We need the base of an optical encoder: it holds the two bearings of a small shaft and fixes the unit to a motor housing. 3,000 a year.

z = 0 is the housing's face, z rearward. The housing has a 40 mm bore and M4 threads on radius 42.5 at 60, 180 and 280 degrees, with a 100 mm round space above. The encoder must turn at least 5 degrees each way for setting its zero.

On the shaft, a 696 bearing (15 x 5) lies at z = 3.5 to 8.5 and a 698 (19 x 6) at 14 to 20. The 698 is fixed; the 696 floats on a wave washer 1.3 high in front of it, which presses 12 N. The driving hub is 19 mm across up to z = 0.2 and 8.5 mm from there to the 696.

A moulded ring with a 26.1 mm bore sits at z = 5. Its three M3 screws come from the front on radius 33.5 at 0, 120 and 240 degrees, heads 5.6 x 2.4. The light gap above allows only hundredths of error.

Everything that matters here is round and on one axis, so it is turned from 6061 bar. Both bearing seats are cut in one chucking, which keeps the shaft straight and the light gap even.

The 698's seat is 19.03 mm, for bonding against a step at z = 14. The washer pushes the 698 rearward, off this step, so it must be held down with well over 12 N until the bond has cured. The 696's is 15.01 mm, so its outer ring can slide under the washer's 12 N. A 1.2 mm lip with a 12 mm hole carries the washer and clears the hub's 8.5 mm nose; a 21 mm recess clears its 19 mm body.

A 39.97 mm nose, 4 long, centres the base in the housing. The plate is 96 mm across and 5 thick. Its screw slots let it turn 6 degrees each way, and since they follow the uneven threads the base fits one way only. A 26 mm hub, which ends at z = 20, centres the moulded ring and leaves 3.5 mm of wall round the larger bearing. The M3 heads sink into pockets 2.6 mm deep, so the plate lies flat on the housing.

The model, in CadQuery:

```python
"""Encoder base."""

import math
import cadquery as cq

SLIP = 0.03  # play of the 698, which is bonded
FRONT_L = 44
STACK_AT = FRONT_L
STACK_L = 84
REAR_AT = STACK_AT + STACK_L
REAR_L = 72
HOUSING_AT = REAR_AT + REAR_L
HOUSING_L = 54
ENCODER_PILOT = 40
COVER_AT = HOUSING_AT + HOUSING_L
BASE_D, BASE_T, BASE_NOSE, BASE_HUB_D, BASE_HUB_L = 96, 5, 4, 26, 20
BASE_RECESS_D, BASE_LIP_D, BASE_LIP_T, BASE_POCKET = 21, 12, 1.2, (6.5, 2.6)
BASE_SCREW_R, BASE_SCREW_ANGLES, BASE_SLOT = 42.5, (60, 180, 280), 6  # uneven, so that the base goes on one way only
SMALL_BEARING, SMALL_BEARING_AT, PRELOAD_H = (6, 15, 5, 8.9), 257.5, 1.3  # 696, which floats on a wave washer
LARGE_BEARING = (8, 19, 6, 11.5)  # 698
LARGE_BEARING_AT = COVER_AT + BASE_HUB_L - LARGE_BEARING[2]
POST_R = 33.5
POST_ANGLES = (0, 120, 240)
BOARD_HOLE = 3.2
CLEAR = {3: 3.4, 4: 4.5, 5: 5.5, 6: 6.6}


def polar(r, degrees):
    return r * math.cos(math.radians(degrees)), r * math.sin(math.radians(degrees))


def around(r, angles):
    return [polar(r, a) for a in angles]


POSTS = around(POST_R, POST_ANGLES)


def arc_slot(r, angle, half_angle, width):
    """A round-ended slot along an arc about the origin, as a closed wire on XY."""
    first, last, w = angle - half_angle, angle + half_angle, width / 2
    (x0, y0), (x1, y1) = polar(r, first), polar(r, last)
    (dx0, dy0), (dx1, dy1) = polar(w, first - 90), polar(w, last + 90)
    return (
        cq.Workplane("XY")
        .moveTo(*polar(r - w, first))
        .threePointArc(polar(r - w, angle), polar(r - w, last))
        .threePointArc((x1 + dx1, y1 + dy1), polar(r + w, last))
        .threePointArc(polar(r + w, angle), polar(r + w, first))
        .threePointArc((x0 + dx0, y0 + dy0), polar(r - w, first))
        .close()
    )


BASE_NOSE_D = ENCODER_PILOT - 0.03
SMALL_SEAT, LARGE_SEAT = SMALL_BEARING[1] + 0.01, LARGE_BEARING[1] + SLIP
BASE_LIP, BASE_STEP = SMALL_BEARING_AT - PRELOAD_H - COVER_AT, LARGE_BEARING_AT - COVER_AT


def make_encoder_base():
    small, large, nose, hub, recess = SMALL_SEAT / 2, LARGE_SEAT / 2, BASE_NOSE_D / 2, BASE_HUB_D / 2, BASE_RECESS_D / 2
    base = (
        cq.Workplane("XZ")
        .polyline([
            (recess, -BASE_NOSE), (nose - 0.5, -BASE_NOSE), (nose, 0.5 - BASE_NOSE), (nose, 0),
            (BASE_D / 2, 0), (BASE_D / 2, BASE_T), (hub, BASE_T), (hub, BASE_HUB_L - 0.5), (hub - 0.5, BASE_HUB_L),
            (large + 0.3, BASE_HUB_L), (large, BASE_HUB_L - 0.3), (large, BASE_STEP),
            (small + 0.3, BASE_STEP), (small, BASE_STEP - 0.3), (small, BASE_LIP), (BASE_LIP_D / 2, BASE_LIP),
            (BASE_LIP_D / 2, BASE_LIP - BASE_LIP_T), (recess, BASE_LIP - BASE_LIP_T),
        ])
        .close()
        .revolve(360, (0, 0, 0), (0, 1, 0))
    )
    # slots, in which the encoder's zero is turned to the rotor's poles
    for a in BASE_SCREW_ANGLES:
        base = base.cut(arc_slot(BASE_SCREW_R, a, BASE_SLOT, CLEAR[4]).extrude(BASE_T))
    holes = cq.Workplane("XY").pushPoints(POSTS).circle(BOARD_HOLE / 2).extrude(BASE_T)
    pockets = cq.Workplane("XY").pushPoints(POSTS).circle(BASE_POCKET[0] / 2).extrude(BASE_POCKET[1])
    return base.cut(holes).cut(pockets)


result = make_encoder_base()
```
